- The link between the shoulder and elbow joints of a robot arm that carries 7 kg.
- The joint axes are parallel and 360 mm apart. Each joint has a socket facing the other, its mouth 75 mm from its axis.
- Socket: 96 mm bore, 13 mm deep, 115 mm across the outside. Its last 12 mm are 113.4 mm across; there the screw heads are sunk 0.4 mm, under a trim band that makes up the 115 mm.
- Six millimetres inside each mouth are 16 equally spaced radial places, the first 11.25 degrees from a mark common to both ends, counted anticlockwise as one looks into the socket. Places 1, 5, 9 and 12 take 5 mm pins; the others take M4 x 16 countersunk screws from outside.
- Power wires and a data pair, with their plugs on, pass through the middle.
- Bending: 129 N m steady, 204 N m peak.
- Indoors, painted; 30 a year.

Both ends are round and on one axis, so the link is a turned tube, 210 mm between shoulders with a 12 mm spigot at each end. Thick 6061-T6 tube as stock saves boring out a solid bar, and at 30 a year a casting pattern is not needed.

The screws set the wall, not the load. With an 80 mm bore the spigots are 8 mm thick, which gives each M4 about 7 mm of thread. At 204 N m the ring of holes, the weakest section, sees only about 6 MPa on average. The load enters through the four pins, at up to 2.3 kN each, which presses on their holes in the spigot with about 60 MPa; 6061-T6 yields at about 275 MPa. The bore leaves ample room for wires and plugs.

Between the ends the outside drops from 115 to 94 mm in smooth curves, to save weight where 7 mm of wall is plenty. The spigots are 0.1 mm under the socket's bore so that they slide in. They and their holes are masked for painting, as a coat of 0.05 mm would fill the gap. The pins carry the load, and their uneven spacing allows one position only.

The part in CadQuery (millimetres):

```python
"""Upper arm. It lies along z, with the mouth of the shoulder joint's socket at z = 0, 75 mm from that joint's axis, and the mark common to both ends at +x."""

import cadquery as cq

UPPER_ARM = 360
UPPER_D, UPPER_BORE, UPPER_FLARE = 94, 80, 42
LEAD_IN = 0.5
SPIGOT_PLAY = 0.1

# The large joint
branch, reach = 115, 75
socket, spigot_l = 96, 12
screw, screws = 4, 16
pin, pins = 5, (0, 4, 8, 11)

UPPER_L = UPPER_ARM - 2 * reach


def upper_arm_profile():
    bore, spigot, rim, waist = UPPER_BORE / 2, (socket - SPIGOT_PLAY) / 2, branch / 2, UPPER_D / 2
    rim_t = 4
    # Each flare is two equal arcs, both ends running along z.
    dr, dz = rim - waist, UPPER_FLARE - rim_t
    r = (dr**2 + dz**2) / (4 * dr)
    middle, middle_z = (rim + waist) / 2, (rim_t + UPPER_FLARE) / 2
    return (
        cq.Workplane("XZ")
        .moveTo(bore, -spigot_l)
        .lineTo(spigot - LEAD_IN, -spigot_l)
        .lineTo(spigot, -spigot_l + LEAD_IN)
        .lineTo(spigot, 0)
        .lineTo(rim, 0)
        .lineTo(rim, rim_t)
        .radiusArc((middle, middle_z), -r)
        .radiusArc((waist, UPPER_FLARE), r)
        .lineTo(waist, UPPER_L - UPPER_FLARE)
        .radiusArc((middle, UPPER_L - middle_z), r)
        .radiusArc((rim, UPPER_L - rim_t), -r)
        .lineTo(rim, UPPER_L)
        .lineTo(spigot, UPPER_L)
        .lineTo(spigot, UPPER_L + spigot_l - LEAD_IN)
        .lineTo(spigot - LEAD_IN, UPPER_L + spigot_l)
        .lineTo(bore, UPPER_L + spigot_l)
        .close()
    )


def spigot_hole(k):
    """A radial hole through the lower spigot, half a step off the x axis. The pins are unevenly spaced, so that a link fits in one position only."""
    wall = (socket - UPPER_BORE) / 2 + 1
    d = pin if k in pins else screw
    return (
        cq.Workplane("YZ", origin=(socket / 2 - wall, 0, -spigot_l / 2))
        .circle(d / 2)
        .extrude(wall + 0.5)
        .rotate((0, 0, 0), (0, 0, 1), (k + 0.5) * 360 / screws)
    )


piece = upper_arm_profile().revolve(360, (0, 0, 0), (0, 1, 0))

for k in range(screws):
    lower = spigot_hole(k)
    upper = lower.rotate((0, 0, 0), (1, 0, 0), 180).translate((0, 0, UPPER_L))
    piece = piece.cut(lower).cut(upper)

result = piece
```
